The charge of an evaporation cell, at least 50 cm³ of antimony, tellurium or zinc, is held and heated to 700 °C in this vessel. Its open end joins the nozzle above, which offers an M28 × 1 socket 9 mm deep with a flat floor; that floor is the datum. The vapour must not leak past the joint. Around it, heater plates have 30 mm bores, and two 3 mm valve rods stand 33 mm apart, so a 30 mm circle is free. From below, a 2.5 mm thermocouple on the axis reaches to 144.2 mm from the datum and should read the charge closely; a heat shield lies at 162.5 mm. For each refill the vessel is drawn out through the plates with the nozzle, and goes back blind. A full antimony charge weighs 4 N, and the cell may lie level. Make 40 a year, for ultra-high vacuum.

Volume within a 30 mm circle decides the shape: a long, plain cup. It is 29 mm outside, 24 mm inside and 150 mm long, and holds 61 cm³. I turn it from graphite, which is clean at this heat and can be threaded.

The M28 × 1 neck is 10 mm long in a 9 mm socket. So the lip meets the socket's floor before the shoulder touches, and closes the joint. The thinnest wall, at the thread's relief, is 1.35 mm. With the cell level, a full charge bends it by 4 N × 60 mm / 649 mm³, or 0.4 MPa. The bottom can therefore stay free to grow.

Lying level, the cup can't hold a melted charge, and all three melt below the 700 °C asked for: zinc at 420 °C, tellurium at 450 °C and antimony at 631 °C. Nearly all of it would run out through the nozzle. A ring in the mouth wouldn't cure that: even with a pinhole on the axis, it would keep only half of the cup's 61 cm³, and 50 cm³ is asked for. So I ask the heater control's designer for limits for level use, on crucible and nozzle alike, since a hotter nozzle would melt the charge at the mouth: 390 °C for zinc, 420 °C for tellurium and 600 °C for antimony. Within them the charge stays solid, and at the limit it still gives nearly 0.1 mbar of vapour. To go hotter, the mouth must point at least 45° up, where the cup still holds 55 cm³ of melt. The need for 700 °C in a level cell stays unmet, so I put the choice to the lead engineer: a level cell within these limits, or 700 °C with the mouth raised.

The floor is 10 mm thick on the axis, to take a 3 mm thermocouple well 6 mm deep. A 5.5 mm funnel leads the hidden tip in, and an 8 mm radius round the bottom guides the crucible through the plates.

CAD program (CadQuery, mm):

```python
"""Crucible. The lip is z = 0."""

from math import radians, tan
import cadquery as cq

WELL_D, FUNNEL_ANGLE = 3, 60
CRUCIBLE_WELL = 6
CRUCIBLE_FUNNEL = 5.5
CRUCIBLE_D, CRUCIBLE_BORE, CRUCIBLE_L, CRUCIBLE_FLOOR, CRUCIBLE_R = 29, 24, 150, 10, 8  # holds 61 cm3
JOINT_D, JOINT_PITCH, JOINT_L = 28, 1, 9


def section(*corners):
    """The half section of a round piece, from (diameter, z) corners."""
    return cq.Workplane("XZ").polyline([(d / 2, z) for d, z in corners]).close()


def point(d):
    """The length of a 118 degree drill point."""
    return d / 2 / tan(radians(59))


def drilled(d, depth):
    return section((0, 0), (d, 0), (d, -depth), (0, -depth - point(d))).revolve(360, (0, 0, 0), (0, 1, 0))


def funnel_depth(mouth):
    return mouth / 2 / tan(radians(FUNNEL_ANGLE / 2))


def funnel(mouth):
    """The countersink that leads a rod or thermocouple into a hidden hole."""
    return section((0, 0), (mouth, 0), (0, -funnel_depth(mouth))).revolve(360, (0, 0, 0), (0, 1, 0))


def relief(pitch):
    return max(2 * pitch, 1.1)


def stud(d, pitch, shoulder, tip):
    """A male thread from its relief at the shoulder to its chamfered tip."""
    way, root = 1 if tip > shoulder else -1, d - 1.3 * pitch
    start = shoulder + way * relief(pitch)
    return [(root, shoulder), (root, start), (d, start), (d, tip - way * 0.65 * pitch), (root, tip)]


floor = CRUCIBLE_FLOOR - CRUCIBLE_L
well = (
    drilled(WELL_D, CRUCIBLE_WELL)
    .union(funnel(CRUCIBLE_FUNNEL))
    .rotate((0, 0, 0), (0, 1, 0), 180)
    .translate((0, 0, -CRUCIBLE_L))
)
crucible = (
    section((0, -CRUCIBLE_L), (CRUCIBLE_D, -CRUCIBLE_L), (CRUCIBLE_D, -JOINT_L - 1), *stud(JOINT_D, JOINT_PITCH, -JOINT_L - 1, 0),
            (CRUCIBLE_BORE, 0), (CRUCIBLE_BORE, floor + point(CRUCIBLE_BORE)), (0, floor))
    .revolve(360, (0, 0, 0), (0, 1, 0))
    .edges("%CIRCLE").edges("<Z").fillet(CRUCIBLE_R)
    .cut(well)
)

result = crucible
```
